This lever turns the hook shaft of a drone's cargo release. Datum: the shaft's axis.

- Shaft: 4.92 mm in diameter, with a flat 2 mm from its axis that faces forward when the hooks are shut. It is slid in from the aircraft's left, and there must be no play in rotation.
- A link drives the lever by a shoulder screw with an M3 thread, at radius 9 mm. When shut, this pin stands 40° above the aft direction. It turns 100°, up and over toward the nose.
- The link pulls with 110 N in normal use. If the hooks jam, it pulls with 360 N and the shaft sees 2 N m.
- With the power off, a thumb must be able to turn the shaft by 40°.
- The belly is 19 mm above the axis; the ground is 21 mm below it.
- 500 a year.

All the features but the set screw's hole and the countersink lie in a flat outline, so the crank is laser-cut from 6 mm 6061 plate, then drilled, reamed, countersunk and tapped in a jig.

An M3 set screw on the shaft's flat removes the play. The hub's radius is 6 mm, so a 4 mm screw ends flush. Its hole lies 140° from the pin, where it meets the flat. In a jam, 2 N m at the edge of the screw's 2 mm point, 1 mm off the axis, pushes on the screw with 2 kN. About 3.5 mm of thread takes that at under 90 MPa in shear. The 6 mm thickness leaves 1.5 mm beside the screw and gives the pin a full thread.

The pin's eye has a radius of 3.5 mm, joined to the hub by tangent flanks. A thumb lever 5 mm wide reaches 18 mm from the axis. It starts 50° below aft and ends 50° above, so it clears the belly by about 4.6 mm. A countersink to 6 mm leads the shaft in.

CAD program (CadQuery, mm):

```python
"""Crank. About the hook shaft, with its pin on +x and its thumb lever toward -y; z points to the aircraft's left."""

from math import atan, cos, degrees, radians, sin, sqrt
import cadquery as cq

ROD_D = 5
CRANK_R, CRANK_T, CRANK_HUB, CRANK_EYE, RELEASE_ANGLE = 9, 6, 6, 3.5, 100
THUMB_L, THUMB_W = 18, 5  # a lever on the crank works the hooks with the packs unplugged


def polar(heading, u, v=0):
    """x, y of a point u out along a heading and v to its left."""
    a = radians(heading)
    return (u * cos(a) - v * sin(a), u * sin(a) + v * cos(a))


CRANK_ANGLE = 90 - RELEASE_ANGLE / 2  # from aft toward up, with the hooks shut
FLAT_ANGLE = 180  # the shaft's flat then faces forward, where a key reaches the set screw
BORE_MOUTH = ROD_D + 1  # leads the shaft in

lean = 90 - degrees(atan((CRANK_HUB - CRANK_EYE) / sqrt(CRANK_R**2 - (CRANK_HUB - CRANK_EYE) ** 2)))
hub_x, hub_y = polar(lean, CRANK_HUB)
eye_x, eye_y = polar(lean, CRANK_EYE)

thumb = (
    cq.Workplane("XY")
    .center(0, -THUMB_L / 2)
    .slot2D(THUMB_L, THUMB_W, 90)
    .extrude(CRANK_T)
)

set_screw = (
    cq.Workplane(cq.Plane(origin=(0, 0, CRANK_T / 2), xDir=(0, 0, 1), normal=(*polar(FLAT_ANGLE - CRANK_ANGLE, 1), 0)))
    .circle(1.5)
    .extrude(CRANK_HUB)
)

crank = (
    cq.Workplane("XY")
    .moveTo(hub_x, hub_y)
    .threePointArc((-CRANK_HUB, 0), (hub_x, -hub_y))
    .lineTo(CRANK_R + eye_x, -eye_y)
    .threePointArc((CRANK_R + CRANK_EYE, 0), (CRANK_R + eye_x, eye_y))
    .close()
    .extrude(CRANK_T)
    .union(thumb)
    .edges("|Z")
    .edges(cq.selectors.BoxSelector((-THUMB_W, -CRANK_HUB, 0), (THUMB_W, 0, CRANK_T)))
    .fillet(2)
    .faces(">Z")
    .workplane(origin=(0, 0, 0))
    .cskHole(ROD_D, BORE_MOUTH, 90)
    .pushPoints([(CRANK_R, 0)])
    .hole(3)
    .cut(set_screw)
)

result = crank
```
